The elbow of a six-axis painting robot joins lower arm to forearm and houses the drives of the elbow and roll axes, with their wires. From the elbow axis (y) at the middle plane, x forward and z up, it seats the elbow reducer at y = −117 (124 mm spigot, 25 deep, sixteen M6 on 135), its motor at y = −12 (70 mm pilot, four M6 on 90), the roll reducer at x = 148, z = 155 (96 mm spigot, 30 deep, twelve M5 on 130), the roll motor's plate at x = 86.6 (M4 at y = ±38, z = 194 and 215), 24 mm stop blocks at (103, −99, 40) and (−103, −99, 24) with two M8 each, a conduit fitting at (28, −99, 175) and a hose clamp at (92, 0, 262). Peak torques are 412 N m about y and 200 N m about x, stops take 4 kN, grease stays in and mist out, and 300 are needed yearly.

Two drives at right angles, and a hollow between them for wires, call for a casting. At 300 a year I sand-cast it in A356 on its side, parted at the middle plane, with 6 mm walls to keep the arm's end light.

A 162 mm barrel holds the elbow drive. The reducer's bore and the motor's bore are both cut from the arm side in one set-up, so the motor's gear runs true in the reducer. At peak torque each M6 carries 412 / 0.0675 / 16 ≈ 380 N, in threads 15 mm deep.

The head above ends at the rear in a 45° face with a large opening. The roll motor, its belt and the plugs all go in there.

The stop blocks sit in slots 12 mm deep, on thick cast ledges, so the slot walls take the 4 kN and not the screws. Two cast bars across the head give the wires something firm to be tied to. Two M10 ports fill and drain the gear room.

The part in FreeCAD (millimetres):

```python
"""Elbow housing."""

import math
import FreeCAD as App
import Part
from FreeCAD import Vector

X, Y, Z = Vector(1, 0, 0), Vector(0, 1, 0), Vector(0, 0, 1)


def make_plane(origin, x_dir, z_dir):
    return App.Placement(Vector(origin), App.Rotation(x_dir, z_dir.cross(x_dir), z_dir, "ZXY"))


def offset(plane, z):
    return plane * App.Placement(Vector(0, 0, z), App.Rotation())


ELBOW_RISE = 155
DRAFT = math.tan(math.radians(1.3))
STOCK = 3  # on cast faces that are machined
LEAD_IN = 0.5
FIT_LEAD, CORD_LEAD = (LEAD_IN, LEAD_IN), (0.9, 2.5)  # width and depth of a bore's chamfer; 20 degrees where an O-ring enters (ISO 3601-2)
ZERO_KEY = 6  # an axis stands at zero when a gauge key this wide enters the notches on both sides of its seam
PITCH = {3: 0.5, 4: 0.7, 5: 0.8, 6: 1, 8: 1.25, 10: 1.5, 12: 1.75, 14: 2, 16: 2}
RV20E_REAR, RV20E_CASE = (124, 25), (67.5, [11.25 + 22.5 * k for k in range(16)])
SW32_REAR, SW32_CASE = (96, 30), (65, range(15, 360, 30))
M750_CORNER, M750_PILOT, M750_CIRCLE = 102, 70, 90
CORD_GROOVE = (2.7, 1.6)
CLEAT = 22
J3_SEAT = make_plane((0, -117, 0), X, -Y)
ZERO_LUG_W, ZERO_LUG_R = 22, 91  # on top of the elbow's hub, one on each side of the seam
ELBOW_R, ELBOW_BORE_R, ELBOW_WALL = 81, 64, 6
J3_MOTOR = make_plane((0, -12, 0), Z, Y)
J3_CAP = offset(J3_MOTOR, 130)
J4_SEAT = make_plane((148, 0, ELBOW_RISE), Y, X)
J4_CENTRES = 63
PLATE_SLOTS = [(x, y) for x in (3, 24) for y in (-38, 38)]
J4_LEDGE = make_plane((86.6, 0, ELBOW_RISE + J4_CENTRES), -Z, -X)
LID_FACE = make_plane((-51, 0, ELBOW_RISE + 38), X + Z, Z - X)
LID_L, LID_W, LID_R = 106, 100, 52  # half length, half width and corner radius
ELBOW_GLAND = make_plane((28, -99, ELBOW_RISE + 20), X, -Y)
HOSE_PAD = make_plane((92, 0, ELBOW_RISE + 107), X, Z)
J3_STOP = make_plane((103, -99, 40), Y, X)
J3_REAR_STOP = make_plane((-103, -99, 24), Y, -X)
HEAD_ROWS = [(156, 68, 156, -68, 68, 64, 64), (128, 89, 126, -84, 77, 62, 62), (98, 102, 78, -116, 86, 52, 54), (68, 107, 8, -122, 93, 48, 53),
             (44, 109, -62, -94, 97, 48, 52), (24, 109, -122, -37, 98, 51, 51)]
STOP_W = 24
STOP_LEDGE, STOP_SLOT_DEPTH, STOP_PLAY = (-9.5, 31, 25), 12, 0.3  # ledge: its ends and half width
RIGHT = make_plane((0, 0, 0), X, -Y)
LEFT = make_plane((0, 0, 0), Z, Y)


def polar(r, angles):
    return [(r * math.cos(math.radians(a)), r * math.sin(math.radians(a))) for a in angles]


def corners(x, y, at=(0, 0)):
    return [(at[0] + i * x, at[1] + j * y) for i, j in ((1, 1), (-1, 1), (-1, -1), (1, -1))]


def chain(bends):
    """A face bounded by corners [point] and arcs [start, middle, end], with straight lines between them."""
    edges = []
    for bend, following in zip(bends, bends[1:] + bends[:1]):
        if len(bend) == 3:
            edges.append(Part.Arc(*bend).toShape())
        if (bend[-1] - following[0]).Length > 1e-6:
            edges.append(Part.LineSegment(bend[-1], following[0]).toShape())
    return Part.Face(Part.Wire(edges))


def rounded(points):
    """A polygon, anticlockwise; a third number rounds that corner."""
    bends = []
    for before, point, after in zip(points[-1:] + points[:-1], points, points[1:] + points[:1]):
        p = Vector(point[0], point[1], 0)
        if len(point) == 2:
            bends.append([p])
            continue
        a = (Vector(before[0], before[1], 0) - p).normalize()
        b = (Vector(after[0], after[1], 0) - p).normalize()
        half, r = math.acos(a.dot(b)) / 2, point[2]
        bends.append([p + a * (r / math.tan(half)), p + (a + b).normalize() * (r / math.sin(half) - r), p + b * (r / math.tan(half))])
    return chain(bends)


def oblong(x0, x1, y0, y1, r):
    return rounded([(x0, y0, r), (x1, y0, r), (x1, y1, r), (x0, y1, r)])


def cast_section(x0, x1, y0, y1, r0, r1):
    """A rounded section that is parted at y = 0, with draft on its sides x0 and x1."""
    return rounded([(x0, 0), (x0 - y0 * DRAFT, y0, r0), (x1 + y0 * DRAFT, y0, r1), (x1, 0), (x1 - y1 * DRAFT, y1, r1), (x0 + y1 * DRAFT, y1, r0)])


def lay(shape, plane, z=0):
    return shape.transformed(offset(plane, z).toMatrix())


def prism(face, z0, z1, plane=App.Placement()):
    return lay(face, plane, z0).extrude(plane.Rotation.multVec(Z) * (z1 - z0))


def loft(faces, ruled=False):
    return Part.makeLoft([face.OuterWire for face in faces], True, ruled, False, 8)


def turned(profile, plane=App.Placement()):
    """Revolves a half section (radius, z) about the plane's normal."""
    return lay(lay(rounded(profile), RIGHT).revolve(Vector(0, 0, 0), Z, 360), plane)


def disc(d, z0, z1, plane, at=(0, 0)):
    return lay(Part.makeCylinder(d / 2, z1 - z0, Vector(at[0], at[1], z0)), plane)


def drum(r, y0, y1, plane):
    """A cast barrel along the pull, widest at the parting."""
    return turned([(0, y0), (r + y0 * DRAFT, y0), (r, 0), (r - y1 * DRAFT, y1), (0, y1)], plane)


def trim(body, face, length=900):
    """Takes off what lies beyond a face that stands along the pull, leaving draft to both sides of the parting."""
    wedge = rounded([(-300, -300 * DRAFT), (0, 0), (300, -300 * DRAFT), (300, 400), (-300, 400)])
    normal = face.Rotation.multVec(Z)
    return body.cut(prism(wedge, -length / 2, length / 2, make_plane(face.Base, Y, Y.cross(normal))))


def beyond(plane):
    """All that lies on the outer side of a plane."""
    return lay(Part.makeBox(800, 800, 400, Vector(-400, -400, 0)), plane)


def repeated(cutter, at):
    return Part.makeCompound([cutter.translated(Vector(x, y, 0)) for x, y in at])


def seat(d, top, floor, lead=None, at=((0, 0),)):
    """A round face or bore; lead: a fit's chamfer."""
    r = d / 2
    mouth = [(r, top - lead[1]), (r + lead[0], top)] if lead else [(r, top)]
    return repeated(turned([(0, floor), (r, floor), *mouth, (0, top)]), at)


def bore_lead(d, top, lead=FIT_LEAD):
    """The chamfer of a bore that is made from the other side."""
    wide, deep = lead
    return turned([(0, top - 2 * deep), (d / 2 - wide, top - 2 * deep), (d / 2 + wide, top), (0, top)])


def tapped(at, d, top, depth, through=False):
    r = d / 2
    if through:
        profile = [(0, -depth), (r, -depth), (r, 0), (0, 0)]
    else:
        core, deeper = (d - PITCH[d]) / 2, 2.5 * PITCH[d]
        profile = [(0, -depth - deeper - 0.6 * core), (core, -depth - deeper), (core, -depth), (r, -depth), (r, 0), (0, 0)]
    return repeated(turned([(x, top + z) for x, z in profile]), at)


def zero_notch(y0, y1, top, floor):
    r = ZERO_KEY / 2 - 0.05
    return prism(oblong(-ZERO_KEY / 2, ZERO_KEY / 2, y0, y1, r), floor, top)


GLAND_HOLES, BUFFER_HOLES, SADDLE_HOLES = corners(19, 19), [(0, 0), (20, 0)], [(-21, 0), (21, 0)]
STOP_THREADS = tapped(BUFFER_HOLES, 8, 0, 15)
STOP_SLOT = prism(oblong(-24, 44, -(STOP_W + STOP_PLAY) / 2, (STOP_W + STOP_PLAY) / 2, 10), 0, STOP_SLOT_DEPTH + 2)
J3_CAP_SCREWS = polar(72, range(45, 360, 90))
LID_SCREWS = [(7 - LID_L, 0), (LID_L - 7, -24), (LID_L - 7, 24), *corners(48, LID_W - 6.5)]


def stop_ledge(plane, depth):
    """The cast ledge that a stop block is let into; its length lies along the pull."""
    across = make_plane(plane.Base, plane.Rotation.multVec(Y), plane.Rotation.multVec(X))
    x0, x1, half = STOP_LEDGE
    return loft([lay(oblong(-half - lean, half + lean, -depth, STOP_SLOT_DEPTH + lean, 5), across, x) for x, lean in ((x0, 0), (x1, (x1 - x0) * DRAFT))])


def cleat(bar, along):
    """Two horns on a cast tie bar, each for a tie round the wires that pass it."""
    return turned([(0, -CLEAT), (4.5, -CLEAT, 2), (4.5, CLEAT, 2), (0, CLEAT)], make_plane((bar[0], 0, bar[1]), Y, along))


def gland_boss(plane, depth):
    return loft([lay(oblong(-w, w, -w, w, 9), plane, z) for z, w in ((-depth, 30), (STOCK, 27))])


ELBOW_BAR, ELBOW_REAR_BAR = (22, 128), (-36, 143)  # cast across the head, to tie the wires to


def head_body(wall):
    sections = []
    for x1, z1, x0, z0, half, r0, r1 in HEAD_ROWS:
        low, high = Vector(x0, 0, ELBOW_RISE + z0), Vector(x1, 0, ELBOW_RISE + z1)
        plane = make_plane(low, high - low, (high - low).cross(Y))
        sections.append(lay(cast_section(1.2 * wall, (high - low).Length - wall, wall - half, half - wall, r0 - wall, r1 - wall), plane))
    return loft(sections)


def elbow_skin():
    skin = head_body(0)
    skin = skin.fuse(prism(cast_section(-LID_L, LID_L, -LID_W, LID_W, LID_R, LID_R), -9, 8, LID_FACE))
    skin = trim(skin, offset(LID_FACE, 4.5))
    skin = trim(skin, offset(J4_SEAT, 4))
    pad, lug = make_plane(HOSE_PAD.Base, X, -Y), ZERO_LUG_W / 2
    for shape in (
            drum(ELBOW_R, J3_SEAT.Base.y - STOCK, J3_CAP.Base.y + STOCK, LEFT),
            loft([lay(oblong(-31 + lean, 31 - lean, -34, STOCK - lean, 4), pad, y) for y, lean in ((-22, 0.7), (0, 0), (22, 0.7))], ruled=True),
            gland_boss(ELBOW_GLAND, 20),
            stop_ledge(J3_STOP, 66),
            stop_ledge(J3_REAR_STOP, 50),
            loft([lay(oblong(-lug - lean, lug + lean, 70, ZERO_LUG_R + lean, 3), J3_SEAT, z) for z, lean in ((-40, 1), (STOCK, 0))])):
        skin = skin.fuse(shape)
    return skin


def elbow_core():
    core = head_body(ELBOW_WALL)
    core = core.cut(beyond(offset(J4_SEAT, -15)))
    core = core.cut(beyond(offset(LID_FACE, -13)))
    for y0, y1 in ((31, 100), (-100, -31)):  # ledges for the motor plate
        core = core.cut(prism(oblong(-5, 32, y0, y1, 4), -60, STOCK, J4_LEDGE))
    core = core.cut(prism(oblong(-28, 28, -28, 28, 8), -15, 5, ELBOW_GLAND))
    for bar in (ELBOW_BAR, ELBOW_REAR_BAR):
        core = core.cut(disc(10, -100, 100, RIGHT, bar))
    core = core.cut(cleat(ELBOW_REAR_BAR, X))
    core = core.cut(disc(2 * ELBOW_R - 20, -120, STOCK, J3_MOTOR))
    core = core.fuse(prism(cast_section(12 - LID_L, LID_L - 12, 12 - LID_W, LID_W - 12, LID_R - 12, LID_R - 12), -16, 45, LID_FACE))
    core = trim(core, offset(LID_FACE, 40))
    core = core.fuse(turned([(0, STOCK), (ELBOW_BORE_R + 8, STOCK, 5), (ELBOW_BORE_R + 7, 104), (ELBOW_BORE_R + 1, 116), (ELBOW_BORE_R - 1, 170), (0, 170)], J3_MOTOR))
    core = core.fuse(turned([(0, -112), (31, -112), (31, -83), (60, -83, 8), (64, -34), (58, -26), (56, 40), (0, 40)], J3_SEAT))
    core = core.fuse(turned([(0, -20), (44, -20), (44, 40), (0, 44)], J4_SEAT))
    return core


J3_PLUGS = [(19, 46), (51, 24)], -30  # on the rear stop's plane; turned up to fill, down to drain


def elbow_sides():
    """The cutters of each side, {name: (plane, cutters)}, in the frame of its plane."""
    plugs, plug_seat = J3_PLUGS
    return {
        "arm side": (J3_SEAT, [
            seat(188, STOCK, 0),  # reducer face
            zero_notch(81, 98, 0, -12),
            seat(RV20E_REAR[0], 0, -RV20E_REAR[1] - 2, CORD_LEAD),  # reducer bore
            seat(M750_PILOT, -81, -106),  # motor bore
            tapped(polar(*RV20E_CASE), 6, 0, 15)]),  # reducer screws
        "cap side": (J3_MOTOR, [
            seat(170, 130 + STOCK, 130),  # cap face
            seat(M750_CORNER + 4, STOCK + 1, 0),  # motor seat
            seat(M750_PILOT + 2 * CORD_GROOVE[0], 0, -CORD_GROOVE[1]),  # takes the O-ring that lies round the motor's pilot and is squeezed by its flange
            bore_lead(M750_PILOT, -CORD_GROOVE[1]),  # motor bore
            tapped(polar(M750_CIRCLE / 2, range(45, 360, 90)), 6, 0, 14.5),  # motor screws
            tapped(J3_CAP_SCREWS, 4, 130, 10)]),  # cap screws
        "front": (J4_SEAT, [
            seat(180, 5, 0),  # reducer face
            zero_notch(72, 92, 0, -12),
            seat(SW32_REAR[0], 0, -SW32_REAR[1] - 2, FIT_LEAD),  # reducer bore
            tapped(polar(*SW32_CASE), 5, 0, 11)]),  # reducer screws
        "stop": (J3_STOP, [STOP_SLOT, STOP_THREADS]),
        "cover face": (LID_FACE, [
            prism(oblong(-LID_L - 20, LID_L + 20, -LID_W - 20, LID_W + 20, LID_R + 20), 0, 5),  # a narrow joint face along an outline
            tapped(LID_SCREWS, 4, 0, 9)]),  # cover screws
        "rear": (J4_LEDGE, [
            prism(oblong(-16, 43, -48, 48, 10), 0, STOCK + 1),  # plate seat
            tapped(PLATE_SLOTS, 4, 0, 10)]),  # plate screws
        "rear stop": (J3_REAR_STOP, [
            STOP_SLOT, STOP_THREADS,
            seat(20, plug_seat + 9, plug_seat, at=plugs),  # plug seats
            tapped(plugs, 10, plug_seat, 17, through=True)]),  # plugs
        "top": (HOSE_PAD, [
            prism(oblong(-30, 44, -34, 34, 10), 0, STOCK + 4),  # clamp pad
            tapped(SADDLE_HOLES, 5, 0, 18, through=True)]),  # clamp screws
        "fitting": (ELBOW_GLAND, [
            seat(88, STOCK + 1, 0),  # fitting face
            seat(30, 0, -32),  # cable hole
            tapped(GLAND_HOLES, 4, 0, 8)])}  # fitting screws


def make_elbow_housing():
    elbow = elbow_skin().cut(elbow_core())
    for plane, cutters in elbow_sides().values():
        for cutter in cutters:
            elbow = elbow.cut(lay(cutter, plane))
    return elbow.removeSplitter()


result = make_elbow_housing()
Part.show(result)
```
